On the belt side of an open strain wave reducer, the input shaft needs a bearing and the grease a barrier. Distances are from the face of the reducer's rigid ring, positive toward the reducer.

- Rigid ring: 59.99 outside, sixteen M3 threads on a 54 circle (twenty places, every fifth left out).
- Bearing 6805, 25 × 37 × 7, from -7 to 0. Lip seal 25 × 35 × 5 on the belt's side of it.
- The robot's wall has a 64 H7 seat, 4 deep, whose floor is at -2. Behind it the wall is 7 thick, with a 45 window. Screws come through the wall into the ring.
- The pulley on the shaft begins at -14.5.
- Shaft speed up to 3,000 rpm, running true within 0.02; joint torque 43 N·m.
- 300 a year.

Three things must share one centre here: rigid ring, bearing and seal. I turn the piece from 6061 tube and cut the bore that grips the ring in the same chucking as the bearing's seat.

A collar 3 mm deep, bored to 59.97, presses over the 59.99 ring. Outside it is 63.84 and enters the 64 seat with 0.16 of play. A 2 mm flange lies between ring and wall, under the reducer's own screws; 43 N·m asks 43 / 0.027 / 16 = 100 N of each screw place, which clamping carries.

The nose is 41 across, so it passes the 45 window with 2 mm all round and keeps 2 mm of wall round the 37 bearing seat. Then come a 1 mm lip, which parts bearing and seal, and a 35 bore for the seal. The nose ends at -13, 1.5 mm short of the pulley.

An O-ring groove in the flange's face, 0.75 deep between bearing and screws, shuts the path under the ring and leaves 1.25 mm of metal below it.

The part in CadQuery (millimetres):

```python
"""Pulley bearing housing 17."""

import math
import cadquery as cq

LEAD_IN = 0.5
CLEARANCE = {3: 3.4, 4: 4.5, 5: 5.5, 8: 8.4, 10: 11}
PILOT_UNDER, PRESS = 0.01, 0.02  # a reducer's ground pilot, under its size, and how tight a housing sits on the reducer
BEARING_OUTER, BEARING_WIDE = 37, 7  # 6805
PILOT = 60
INNER_CIRCLE, INNER_COUNT, M = 54, 16, 3
HAT = 42
SEAL = (35, 5)
HOUSING_WALL = 2
HOUSING_FLANGE = 2
HOUSING_COLLAR = 3
COLLAR_PLAY = 0.16
HOUSING_LIP = 1
LIP_HIGH = 2
CORD, CORD_GROOVE = 1, (1.5, 0.75)  # the housings' O-rings, and the width and depth of their grooves


def ring_of(d, count):
    """Points of a bolt circle."""
    return [(d / 2 * math.cos(a), d / 2 * math.sin(a)) for a in (math.radians(360 * k / count) for k in range(count))]


def inner_holes():
    """The threads of a rigid ring. Sizes 14 and 17 leave out four places of their circle."""
    return [p for k, p in enumerate(ring_of(INNER_CIRCLE, INNER_COUNT + 4)) if k % (INNER_COUNT // 4 + 1)]


def housing_deep():
    """From a housing's outer face to its bearing or wave spring."""
    return SEAL[1] + HOUSING_LIP


def pulley_housing():
    """On the pulley's side: its collar grips the rigid ring, whose face is on z = 0."""
    end = -BEARING_WIDE - housing_deep()
    body = BEARING_OUTER / 2 + HOUSING_WALL
    collar = (PILOT + 2 * HOUSING_WALL - COLLAR_PLAY) / 2
    seal, lip, seat = SEAL[0] / 2, BEARING_OUTER / 2 - LIP_HIGH, BEARING_OUTER / 2
    pilot = (PILOT - PILOT_UNDER - PRESS) / 2
    profile = [
        # outside, upward
        (body - LEAD_IN, end),
        (body, end + LEAD_IN),
        (body, -HOUSING_FLANGE),
        (collar - LEAD_IN, -HOUSING_FLANGE),
        (collar, -HOUSING_FLANGE + LEAD_IN),
        (collar, HOUSING_COLLAR - LEAD_IN),
        (collar - LEAD_IN, HOUSING_COLLAR),
        # inside, downward
        (pilot + LEAD_IN, HOUSING_COLLAR),
        (pilot, HOUSING_COLLAR - LEAD_IN),
        (pilot, 0),
        (seat + LEAD_IN, 0),
        (seat, -LEAD_IN),
        (seat, -BEARING_WIDE),
        (lip, -BEARING_WIDE),
        (lip, end + SEAL[1]),
        (seal, end + SEAL[1]),
        (seal, end + LEAD_IN),
        (seal + LEAD_IN, end),
    ]
    cord = HAT + 4
    width, depth = CORD_GROOVE
    groove = (
        cq.Workplane("XY")
        .circle((cord + CORD + width) / 2)
        .circle((cord + CORD - width) / 2)
        .extrude(-depth)
    )
    # rigid ring screws
    screws = (
        cq.Workplane("XY")
        .pushPoints(inner_holes())
        .circle(CLEARANCE[M] / 2)
        .extrude(-HOUSING_FLANGE)
    )
    return (
        cq.Workplane("XZ")
        .polyline(profile)
        .close()
        .revolve(360, (0, 0, 0), (0, 1, 0))
        .cut(groove)
        .cut(screws)
    )


result = pulley_housing()
```
